- Carries one swinging jaw of an air gripper between two aluminium cheeks.
- Heights from the body's underside: lower cheek 0 to 3 mm, slot 3 to 7 mm, upper cheek 7 to 10 mm.
- Both cheeks and the 3.9 mm thick steel jaw are reamed 2 mm; anodising closes the cheek holes by 0.015 mm. The underside has a counterbore 2.5 mm in diameter and 2 mm deep.
- The jaw swings 15° on it, greased, under about 77 N. A knock raises this to 430 N.
- It goes in from below, by hand, while the jaw's hole may still stand up to 0.5 mm out of line; that hole has a 0.3 mm chamfer. Only the last push may need a press.
- It must not work loose, pinch the jaw or stand out of either face.
- Quantity: 2,000 a year.

The jaw turns directly on this pin, so it is O1 tool steel, turned, hardened and then ground where cheeks and jaw bear. At 1.97 mm it slips through by hand with 0.03 mm of play in the jaw. In a knock each cheek carries 215 N at an effective arm of about 1.9 mm: 215 × 1.9 / 0.75 mm³ = about 540 MPa of bending, which hardened O1 stands.

Holding is left to the head alone. It is knurled to 2.55 mm for the 2.5 mm counterbore and is 1.7 mm long. It stops on the counterbore's floor, 1 mm short of the slot, so it can't pinch the jaw. There it lies 0.3 mm inside the underside; with 9.4 mm overall length, the other end lies 0.3 mm below the top.

The nose tapers at 15° a side to about 1.5 mm, and with the jaw's chamfer it draws a misplaced hole into line. A 1.8 mm relief behind the head gives the grinding wheel room to run out.

The model, in FreeCAD:

```python
"""Pivot pin. Origin on the head's outer face, 0.3 mm above the body's underside; Z runs up to the nose."""

import FreeCAD as App
import Part
from FreeCAD import Vector
from math import radians, sqrt, tan

BODY_T = 10
PIN_SEAT_D, PIN_SINK = 2, 0.3  # reamed in the cheeks and in the jaw
PIN_D, PIN_L = PIN_SEAT_D - 0.03, BODY_T - 2 * PIN_SINK  # the shank slips through the cheeks by hand, and the jaw runs on it
HEAD_SEAT_D, HEAD_SEAT_DEPTH = 2.5, 2  # the head stops on the floor of this counterbore
PIN_KNURL_D, PIN_KNURL_L, PIN_CHAMFER = HEAD_SEAT_D + 0.05, HEAD_SEAT_DEPTH - PIN_SINK, 0.1  # only the knurl's teeth are tight
PIN_RELIEF_D, PIN_RELIEF_W = 1.8, 0.5  # for the grinding wheel
PIN_LEAD_L = 0.8
PIN_LEAD_ANGLE = 15
PIN_DOME_H, PIN_DOME_R, PIN_DIMPLE_D = 0.2, 1.5, 0.5
PIN_NOSE_D = PIN_D - 2 * PIN_LEAD_L * tan(radians(PIN_LEAD_ANGLE))

r, head_r, dome_z = PIN_D / 2, PIN_KNURL_D / 2, PIN_L - PIN_DOME_H
side = [Vector(x, 0, z) for x, z in (
    (PIN_DIMPLE_D / 2, PIN_L), (0, PIN_L - PIN_DIMPLE_D / 2), (0, 0),
    (head_r - PIN_CHAMFER, 0), (head_r, PIN_CHAMFER), (head_r, PIN_KNURL_L - PIN_CHAMFER), (head_r - PIN_CHAMFER, PIN_KNURL_L),
    (PIN_RELIEF_D / 2, PIN_KNURL_L), (PIN_RELIEF_D / 2, PIN_KNURL_L + PIN_RELIEF_W), (r, PIN_KNURL_L + PIN_RELIEF_W),
    (r, dome_z - PIN_LEAD_L), (PIN_NOSE_D / 2, dome_z),
)]

# the dome bulges outwards between the dimple's rim and the nose
chord = side[-1] - side[0]
sagitta = PIN_DOME_R - sqrt(PIN_DOME_R**2 - (chord.Length / 2) ** 2)
outward = Vector(-chord.z, 0, chord.x).normalize()
dome_mid = (side[0] + side[-1]) * 0.5 + outward * sagitta
dome = Part.Arc(side[-1], dome_mid, side[0]).toShape()

profile = Part.Face(Part.Wire(Part.makePolygon(side).Edges + [dome]))
pin = profile.revolve(Vector(0, 0, 0), Vector(0, 0, 1), 360)

result = pin
Part.show(result)
```
